- This piece hangs under a fixed plate in a toy catapult. A rising arm's tail strikes it, which swings the arm up. It also ends the lift.
- Datum: the point on the plate's underside directly above the arm's axle at the top of its stroke.
- Plate: 3 mm thick, with an opening 26.2 wide, from 11.7 to 20.9 mm behind the datum.
- Axle: rises 45 mm, from 56.1 below and 3.1 ahead to 11.2 below, on a path 4 degrees off square to the plate.
- Arm: 15 wide, tail end 25 behind the axle, upper face 8 above the axle's centre line. At rest its front slopes 13 degrees down from square to the path. It must turn 68 degrees in the last half of the stroke, without a large jump in the ratio.
- Carriage plate: upper face 10 below the axle, square to its path, its back edge 20 behind the axle, with an 18 mm wide bay for the tail cut 8 deep into the middle of that edge. It must stop here at the top of the stroke, without pinching the tail.
- Load: up to 25 N upward, every throw.
- 20,000 needed yearly.

Two jobs meet in one small piece: a smooth cam for the tail, and a stop for the carriage on either side of it. I make it of maple, because the nose takes a blow and a rub at every throw and plywood would show its layers there.

The block is 26 mm wide and 15 mm long. A channel 18 mm wide gives the 15 mm tail 1.5 mm on each side. Its floor is flat for 6 mm, then turns up into a 9 mm radius. The tail's end lands on the flat, then its face rolls round that nose. The arm turns 2.3 to 3.5 degrees per millimetre of lift, with one small step, from 2.3 to 2.6, where the nose takes over.

The cheeks left beside the channel are 4 mm thick. Their feet reach 0.4 to 1.4 mm below the channel's floor and are bevelled 4 degrees, so they meet the carriage plate flat.

The top is a 9 mm tenon for the plate's opening, glued, with a 6 mm shoulder behind it. The tail's first push comes up under the shoulder. At the stop the carriage plate meets only the front 7.4 mm of the feet, about 5 mm ahead of the shoulder, so there tenon and glue carry most of the load and keep the block from tipping. That is some 15 N on the 26 x 3 mm front of the tenon, or 0.2 N/mm², which wood glue bears many times over. The bevelled strip is sawn to length; a disc cutter mills channel and nose.

The part in FreeCAD (millimetres):

```python
"""Trip block.

X runs ahead along the plate, Y up, and Z across the block from one side face.
The origin is level with the channel's floor, 25.3 behind the brief's datum and 21.7 below it.
"""

import FreeCAD as App
import Part
from FreeCAD import Vector
from math import cos, radians, sin, tan

PLY = 3
OPEN = 30  # how far from the origin the channel's outline is drawn, well past the block's edges
FRAME_LEAN = 16
TOP_W = 222.5
TRIP_FRONT, TRIP_WIDTH = 13.5, 26
TRIP_BACK, TRIP_H, TRIP_NOSE, TAIL_WAY = -1.5, 21.7, 9, 18
TRIP_SHOULDER = 6  # it bears under the fixed plate
ROD_LEAN = 20
LIFT_UP = 13
LID_W = 183


def polar(r, angle, centre=(0, 0)):
    return centre[0] + r * cos(radians(angle)), centre[1] + r * sin(radians(angle))


SKEW = ROD_LEAN - FRAME_LEAN
TRIP_W = TOP_W - TRIP_H


def trip_section():
    """The block's cheeks, from the channel's floor; their feet lie square to the axle's path."""
    feet = [(u, round((LID_W + PLY + LIFT_UP) / cos(radians(SKEW)) + u * tan(radians(SKEW)) - TRIP_W, 2)) for u in (TRIP_BACK, TRIP_FRONT)]
    tenon = TRIP_BACK + TRIP_SHOULDER
    return feet + [(TRIP_FRONT, TRIP_H + PLY), (tenon, TRIP_H + PLY), (tenon, TRIP_H), (TRIP_BACK, TRIP_H)]


channel_z = (TRIP_WIDTH - TAIL_WAY) / 2
nose = [Vector(*polar(TRIP_NOSE, angle, (TRIP_FRONT - TRIP_NOSE, TRIP_NOSE)), channel_z) for angle in (270, 315, 360)]
around = Part.makePolygon([
    nose[-1],
    Vector(OPEN, TRIP_NOSE, channel_z),
    Vector(OPEN, -OPEN, channel_z),
    Vector(-OPEN, -OPEN, channel_z),
    Vector(-OPEN, 0, channel_z),
    nose[0],
])
channel = Part.Face(Part.Wire([Part.Arc(*nose).toShape()] + around.Edges))

points = [Vector(x, y, 0) for x, y in trip_section()]
block = Part.Face(Part.makePolygon(points + points[:1])).extrude(Vector(0, 0, TRIP_WIDTH))
block = block.cut(channel.extrude(Vector(0, 0, TAIL_WAY)))

result = block
Part.show(result)
```
